Inside this upright housing a slider lifts a cutting head. Datum: foot, centre line, back face; x up, z forward.

- Two guides, 15 wide, at y ±38, seated at z 10, from x 5 to 575; M4 every 60 from x 20.
- Slider: 114 wide between z 38 and 47; two arms, 14 wide, reach out forward at y ±38.
- Support behind: M6 at x 105, 165 and 225, y ±38; 6 mm dowels at x 80 and 220.
- Screw-bearing block: M5 at x 596 and 612, y ±38.
- Ball screw: axis at y 0, z 29; round it the slider reaches back to z 9 (y -21 to 20), and a bearing cap, 44 across, to z 7.
- Plates close both ends, x 0 and 676: M5 at y ±55, z 6.5 and 53.
- Limit switches on the outer face y 63: M3 at x 86 and 494, z 25 and 35.
- Loads: 8 kg lifted; screw thrust up to 2,150 N.
- 40 a year.

The section is the same from end to end, so it suits an extrusion. Milling a channel this deep from solid would turn most of the bar into chips. One die serves 27 m a year, in 6063; I haven't costed it against milling.

The profile is 126 by 58 mm with 5 mm side walls and a 6 mm back. The back thickens to 10 mm under the guides, where the threads go right through. A 3 mm shoulder outside each guide sets it straight. Only these seats are skimmed after sawing.

At the front two lips turn inward and leave a 93 mm opening for the slider's arms. They stiffen the open side, and they clear the slider by 1 mm. Lips and thick corners also hold the end plates' screws.

CAD program (CadQuery, mm):

```python
"""Column housing."""

import cadquery as cq

LIFT_TRAVEL = 400
TRIP = 2
LIFT_OVERRUN = 5
LIFT_STROKE = LIFT_TRAVEL + 2 * LIFT_OVERRUN
GUIDE = 15
GUIDE_PITCH = 60
SEAT_W = 17
LIFT_GUIDE = 570
SWITCH_HOLES = 10
SWITCH_SPOT, SWITCH_SCREW = 8, -4  # sensing spot and screws, ahead of a switch's middle
COLUMN_LENGTH = 676
COLUMN_W = 126
COLUMN_D = 58
COLUMN_WALL, COLUMN_BACK, COLUMN_PAD, COLUMN_LEDGE, COLUMN_LIP = 5, 6, 10, 13, 10
LIFT_GUIDE_Y = 38
LIFT_GUIDE_X = 290
SHOULDER = LIFT_GUIDE_Y + GUIDE / 2
PORTS = [(y, z) for y in (-55, 55) for z in (6.5, 53)]
COLUMN_BOLTS, COLUMN_DOWELS = (105, 165, 225), (80, 220)
SLIDER_LENGTH = 130
BUFFER_LENGTH = 20
THRUST_X = 2 * BUFFER_LENGTH + SLIDER_LENGTH + LIFT_STROKE
FLAG_SIZE = (28, 54)
LIFT_SWITCH_Z = 30
LIFT_SWITCHES = {side: THRUST_X / 2 + side * ((LIFT_TRAVEL + FLAG_SIZE[0]) / 2 + TRIP - SWITCH_SPOT) for side in (-1, 1)}
COARSE = {3: 0.5, 4: 0.7, 5: 0.8, 6: 1, 12: 1.75}
LEAD_IN = 0.5
DOWEL_FREE = 6.02


def both_halves(half):
    return half + [(-u, v) for u, v in reversed(half)]


def tapped_ports(x, d, depth):
    """Blind threads in an end face, cut along x; a blind thread's core runs three pitches on."""
    way = 1 if depth > 0 else -1
    ports = cq.Workplane("YZ", origin=(x, 0, 0)).pushPoints(PORTS)
    thread = ports.circle(d / 2).extrude(depth)
    core = (
        cq.Workplane("YZ", origin=(x, 0, 0))
        .pushPoints(PORTS)
        .circle((d - COARSE[d]) / 2)
        .extrude(depth + way * 3 * COARSE[d])
    )
    return thread.union(core)


COLUMN_SECTION = both_halves([
    (COLUMN_W / 2, 0), (COLUMN_W / 2, COLUMN_D), (SHOULDER + 1, COLUMN_D), (SHOULDER + 1, COLUMN_D - COLUMN_LIP),
    (COLUMN_W / 2 - COLUMN_WALL, COLUMN_D - COLUMN_LIP), (COLUMN_W / 2 - COLUMN_WALL, COLUMN_LEDGE),
    (SHOULDER, COLUMN_LEDGE), (SHOULDER, COLUMN_PAD), (SHOULDER - SEAT_W, COLUMN_PAD), (SHOULDER - SEAT_W - 4, COLUMN_BACK)])
THRUST_SCREWS, THRUST_SCREW_X = (16, 2 * LIFT_GUIDE_Y), 24

part = cq.Workplane("YZ").polyline(COLUMN_SECTION).close().extrude(COLUMN_LENGTH)

# guide screws
part = (
    part.faces("<Z").workplane(origin=(LIFT_GUIDE_X, 0, 0))
    .rarray(GUIDE_PITCH, 2 * LIFT_GUIDE_Y, LIFT_GUIDE // GUIDE_PITCH + 1, 2)
    .hole(4)
)

# bearing block
part = (
    part.faces("<Z").workplane(origin=(THRUST_X + THRUST_SCREW_X, 0, 0))
    .rarray(*THRUST_SCREWS, 2, 2)
    .hole(5)
)

# column bolts
part = (
    part.faces("<Z").workplane(origin=(0, 0, 0))
    .pushPoints([(x, y) for y in (-LIFT_GUIDE_Y, LIFT_GUIDE_Y) for x in COLUMN_BOLTS])
    .hole(6)
)

# dowels
part = (
    part.faces("<Z").workplane(origin=(0, 0, 0))
    .pushPoints([(x, 0) for x in COLUMN_DOWELS])
    .cskHole(DOWEL_FREE, DOWEL_FREE + 2 * LEAD_IN, 90)
)

# switches
switches = (
    cq.Workplane("XZ", origin=(0, COLUMN_W / 2, 0))
    .pushPoints([
        (x + side * SWITCH_SCREW, LIFT_SWITCH_Z + v)
        for side, x in LIFT_SWITCHES.items()
        for v in (-SWITCH_HOLES / 2, SWITCH_HOLES / 2)
    ])
    .circle(3 / 2)
    .extrude(COLUMN_WALL)
)
part = part.cut(switches)

# foot and top
part = part.cut(tapped_ports(0, 5, 12)).cut(tapped_ports(COLUMN_LENGTH, 5, -12))

result = part
```
